While old putty is milled from a window, a sprung arm follows the glass to measure its height. This part is what touches the pane.

Datum: the contact point on the glass.
- Arm: its flat underside is 24 mm above the glass. Two M4 screws come down through it, 4 mm in front of the datum and 6 mm to each side.
- Cutter: its spinning rim passes 8 mm behind the datum and must stay clear.
- Downward force: 5 to 6 N.
- Wooden rails up to 22 mm above the glass may be turned into it from front or side. They must lift it, with a push of about 10 N.
- Knocks: 65 N sideways.
- It must not scratch glass, in gritty dust. Build rate: 20 a year.

Acetal slides well, is softer than glass and cuts cleanly. The part is turned from bar, then gets one flat and two threads.

A rail has to lift the foot, not push it aside, so the outside is a cone of 45 degrees. With friction of 0.25, 6 N of down-force needs a push of 6 x 1.25 / 0.75 = 10 N. The cone rises 22 mm, to cover the highest rail, and a 2 mm rim above it makes up the 24 mm to the arm. From a sole of 8 mm it widens to 52 mm.

A full cone would run into the cutter. It is cut flat 5 mm behind the contact point, which leaves 3 mm to the rim and keeps the whole sole.

The M4 threads are 12 mm deep, three diameters, since plastic threads are weak. They end where the cone is still wide enough to surround them.

The model, in build123d:

```python
"""Feeler foot. Its flat back faces the cutter."""

from collections import namedtuple
from build123d import *

Z = Vector(0, 0, 1)
UP = (Align.CENTER, Align.CENTER, Align.MIN)
PITCH = {3: 0.5, 4: 0.7, 5: 0.8, 6: 1, 8: 1.25, 10: 1.5, 12: 1.75}
Bore = namedtuple("Bore", "at along d depth pitch blind sink counter", defaults=(0, False, 0, (0, 0)))


def tapped(at, along, m, depth, blind=False, pitch=0):
    return Bore(Vector(at), along, m, depth, pitch or PITCH[m], blind)


def core_depth(hole):
    """How deep the drill's full diameter goes: two pitches past a blind thread."""
    return hole.depth + 2 * hole.pitch * hole.blind


def grid(xs, ys):
    return [(x, y) for x in xs for y in ys]


def both(v, about=0):
    return (about - v, about + v)


FOOT_SOLE_D = 8
FOOT_CONE = 22
FOOT_RIM = 2
FOOT_BACK = 5
FEELER_FOOT_D = FOOT_SOLE_D + 2 * FOOT_CONE
FEELER_FOOT_H = FOOT_CONE + FOOT_RIM
FOOT_SCREWS = grid([4], both(6))
FEELER_FOOT_HOLES = [tapped((x, y, FEELER_FOOT_H), -Z, 4, 12, True) for x, y in FOOT_SCREWS]


def drill(holes):
    for hole in holes:
        with Locations(Plane(hole.at, z_dir=hole.along)):
            Cylinder(hole.d / 2, hole.depth, align=UP, mode=Mode.SUBTRACT)
            if hole.pitch and hole.blind:
                Cylinder((hole.d - hole.pitch) / 2, core_depth(hole), align=UP, mode=Mode.SUBTRACT)
            elif hole.blind:  # the drill's point
                with Locations((0, 0, hole.depth)):
                    Cone(hole.d / 2, 0, 0.3 * hole.d, align=UP, mode=Mode.SUBTRACT)
            if hole.counter[0]:
                Cylinder(hole.counter[0] / 2, hole.counter[1], align=UP, mode=Mode.SUBTRACT)
            if hole.sink:
                Cone(hole.sink / 2, hole.d / 2, (hole.sink - hole.d) / 2, align=UP, mode=Mode.SUBTRACT)


def outline(corners, plane=Plane.XY):
    """A sketch through corners (x, y), or (x, y, radius) where one is rounded."""
    with BuildSketch(plane) as sketch:
        with BuildLine():
            Polyline(*(c[:2] for c in corners), close=True)
        make_face()
        for x, y, radius in (c for c in corners if len(c) > 2 and c[2]):
            fillet(sketch.vertices().sort_by_distance((x, y, 0))[0], radius)
    return sketch.sketch


def turned(profile, mode=Mode.ADD):
    """Revolves a half section of (radius, z) corners about z."""
    revolve(outline(profile, Plane.XZ), Axis.Z, mode=mode)


FEELER_FOOT_PROFILE = [(0, 0), (FOOT_SOLE_D / 2, 0), (FEELER_FOOT_D / 2, FOOT_CONE), (FEELER_FOOT_D / 2, FEELER_FOOT_H), (0, FEELER_FOOT_H)]

with BuildPart() as part:
    turned(FEELER_FOOT_PROFILE)
    split(bisect_by=Plane.YZ.offset(-FOOT_BACK), keep=Keep.TOP)
    drill(FEELER_FOOT_HOLES)

result = part.part
```
